A finger switches a small floor toy on through this part. Measure x outward from the middle of the toy's axle, y sideways and z up, in mm.

- The toy's skin is at x 27.4, with a 10.44 hole centred on y 0, z 0 and split across its middle. The part must not fall out.
- Behind the hole, the shells' inner face curves round the axle at a radius of 25.8, or 25.4 at |y| 6. Cheeks stand at |y| 6.1. Fixed stops face outward at x 22.9, at |y| 4.1 to 7.1 and |z| over 2.6.
- A side-push switch has its plunger's face at x 22.55, on the centre line. It clicks after 0.2 with 1.6 N and returns by itself. Tolerances must never hold it pressed.
- A wall at x 18.3 to 19.5 has an open-topped notch 1.44 wide, from z −5.72 up to a circuit board at z −2.6. The board is 1 thick and ends at x 22.6.
- A push near the rim must work too.
- Quantity: 100,000 a year.

The switch supplies the return force, so the button needs no spring of its own, only guidance and stops. It's a small ABS moulding.

- The 10.2 mm cap leaves 0.12 mm all round in its hole and stands 0.1 mm proud.
- A flange 11.8 × 11.2 × 1.2 mm, larger than the hole, traps it behind the skin.
- A central post ends at x 22.85, 0.3 mm short of the plunger. The click comes after 0.5 mm, and the flange meets the stops at 0.8 mm, so a hard push lands on the switch first, and on the shells only if that gives by another 0.3 mm.
- An off-centre push would tilt so short a cap. A tail 1.2 mm thick therefore runs back to x 18 and slides in the notch under the board, with 0.12 mm play a side.
- The cap is hollow round the post, so its face sinks less than a solid cap's would. The post is 2 mm thick on a face of 1.7 mm, and can still leave a faint sink mark in the middle.
- A sunk power sign lets a finger find it.

The part in CadQuery (millimetres):

```python
"""Power button. Its origin is the middle of the toy's axle; x points sideways, y up and z out of the toy (the brief's y, z and x). Its tail keeps it square under a push off its middle, and four stops take its flange past the click."""

import math
import cadquery as cq

draft, lead_in = 1.0, 0.3
belt_r = 27.4
button_d, button_flange, button_seat = 10.2, (11.8, 11.2), 24.9
key_gap = 0.3
button_back = button_seat - 1.2
button_play = 0.12
tail_thick = 1.2
tail_end = 18
board_z = -2.6
switch_x = 20.5
switch_reach = 2.05


def tan(degrees):
    return math.tan(math.radians(degrees))


def post(at, d, root, tip, lean):
    """A round post or core pin along z, d across at its tip, which widens toward its root."""
    high = abs(tip - root)
    cone = cq.Solid.makeCone(
        d / 2 + high * tan(lean), d / 2, high, cq.Vector(*at, root), cq.Vector(0, 0, tip - root)
    )
    return cq.Workplane(obj=cone)


def fin(at, size, root, tip, lean=0.5):
    """A rib along z that has its size at its tip, and widens toward its root."""
    high = abs(tip - root)
    by = high * tan(lean)
    return (
        cq.Workplane(cq.Plane((*at, root), (1, 0, 0), (0, 0, tip - root)))
        .rect(size[0] + 2 * by, size[1] + 2 * by)
        .extrude(high, taper=lean)
    )


back, face = button_back, belt_r + 0.1
tail_low, tail_top = -button_flange[1] / 2 + 0.05, board_z - button_play

flange = (
    cq.Workplane("XY", origin=(0, 0, back))
    .rect(*button_flange)
    .extrude(button_seat - back)
    .edges("|Z")
    .fillet(2)
)
button = (
    cq.Workplane("XZ")
    .moveTo(0, back)
    .lineTo(button_d / 2, back)
    .lineTo(button_d / 2 - 0.05, face - 0.6)
    .threePointArc((button_d / 4, face - 0.14), (0, face))
    .close()
    .revolve(360, (0, 0, 0), (0, 1, 0))
)

# the sunk ring that a finger finds
ring = (
    cq.Sketch()
    .circle(2.9)
    .circle(2.2, mode="s")
    .push([(0, 2.5)])
    .rect(2.4, 2.5, mode="s")
    .reset()
    .push([(0, 1.6)])
    .rect(0.7, 3.2)
    .reset()
)

result = (
    flange.union(button)
    .cut(post((0, 0), button_d - 2.4, back, face - 1.7, draft))
    .union(post((0, 0), 2, face - 1.5, switch_x + switch_reach + key_gap, draft))
    .edges("<Z")
    .chamfer(lead_in)
    .union(fin((0, (tail_low + tail_top) / 2), (tail_thick, tail_top - tail_low - 0.01), back, tail_end))
    .union(fin((0, tail_top - 0.7), (tail_thick + 0.12, 1.52), face - 1.5, back))
    .cut(cq.Workplane("XY", origin=(0, 0, face - 0.45)).placeSketch(ring).extrude(1))
)
```
